A robot arm stands on a square lifting column. The cap ends the column and gives the arm's base plate its seat.

Sizes are from the centre of the seat, z up.

- Below: a steel tube, 160 x 160 with a 4 mm wall, whose top edge is at z = −20.
- Above: a base plate with four M10 x 40 screws at (±69, ±69). Their heads bear 19 above the seat.
- Two 8 mm dowels at (−58, 0) and (0, −58) reach 10 below the seat, so an exchanged arm returns to the same place.
- Load: 840 Nm of tilting in any direction, up to 840 Nm of twist about z as the arm starts and stops its swing, and about 0.9 kN downward.
- The arm may be changed many times in the product's life. Indoor air.
- 300 a year.

Tilting decides the thickness. If the plate tips about one edge, the two far screws are 149 mm away and pull 840 / (2 x 0.149) = 2.8 kN each. The screws reach 21 mm below the seat, so a 20 mm plate with through threads uses all but the tip: two diameters of engagement, which suits repeated removal.

The twist is held by friction. The screws stand 98 mm from the middle, so at a friction of 0.12 each must clamp with 840 / (4 x 0.098 x 0.12) = 18 kN. An M10 screw of class 8.8, fully tightened, gives over 25 kN.

The cap is laser cut from S235, which welds to the column. It is 160 square with 8 mm corners, flush with the tube. At ±69 the threaded holes end 2 mm inside the tube's wall, so the screws' tips come out in the hollow and not in the weld.

Welding pulls the plate out of flat, and 0.2 mm across the seat already leans the arm by 1.25 mm in each metre. So the blank is 22 mm thick, and the seat is faced on the welded column, square to it, down to 20 mm. Threads and the two 8 mm dowel holes are then cut in one jig, which keeps their places alike on every column. The middle has a 70 mm hole.

The part in build123d (millimetres):

```python
"""Column cap."""

from build123d import *

Z = Vector(0, 0, 1)
CUT = Mode.SUBTRACT
SIDES = (1, -1)
COLUMN = 160
COLUMN_WALL = 4
COLUMN_CAP = 20
FOOT_BORE = 70
FOOT_PIN = (-58, 0)
PLATE_PIN = (0, -58)
PLATE_SCREWS = 138


def grid_of(long, wide, z=0):
    return [Vector(i * long / 2, j * wide / 2, z) for i in SIDES for j in SIDES]


def facing(points, way):
    return [Plane(Vector(p), z_dir=way).location for p in points]


def rod(points, diameter, long, way=Z, mode=Mode.ADD):
    with Locations(*facing(points, way)):
        Cylinder(diameter / 2, long, align=(Align.CENTER, Align.CENTER, Align.MIN), mode=mode)


def disc(diameter, z0, z1, mode=Mode.ADD):
    rod([(0, 0, z0)], diameter, z1 - z0, mode=mode)


def drill(points, diameter, deep, way=Z):
    """Holes from points on a face that looks along way."""
    rod(points, diameter, deep, -Vector(way), CUT)


def oblong(long, wide, radius=0, plane=Plane.XY, at=((0, 0),)):
    with BuildSketch(plane) as sketch:
        with Locations(*at):
            RectangleRounded(long, wide, radius) if radius else Rectangle(long, wide)
    return sketch.sketch


def plate_screws(z):
    """They hold the whole arm on the column; the arm is turned on its base until a straight driver passes it."""
    return grid_of(PLATE_SCREWS, PLATE_SCREWS, z)


with BuildPart() as part:
    extrude(oblong(COLUMN, COLUMN, 2 * COLUMN_WALL), -COLUMN_CAP)
    disc(FOOT_BORE, -COLUMN_CAP, 0, CUT)
    drill(plate_screws(0), 10, COLUMN_CAP)
    drill([FOOT_PIN, PLATE_PIN], 8, COLUMN_CAP)

result = part.part
```
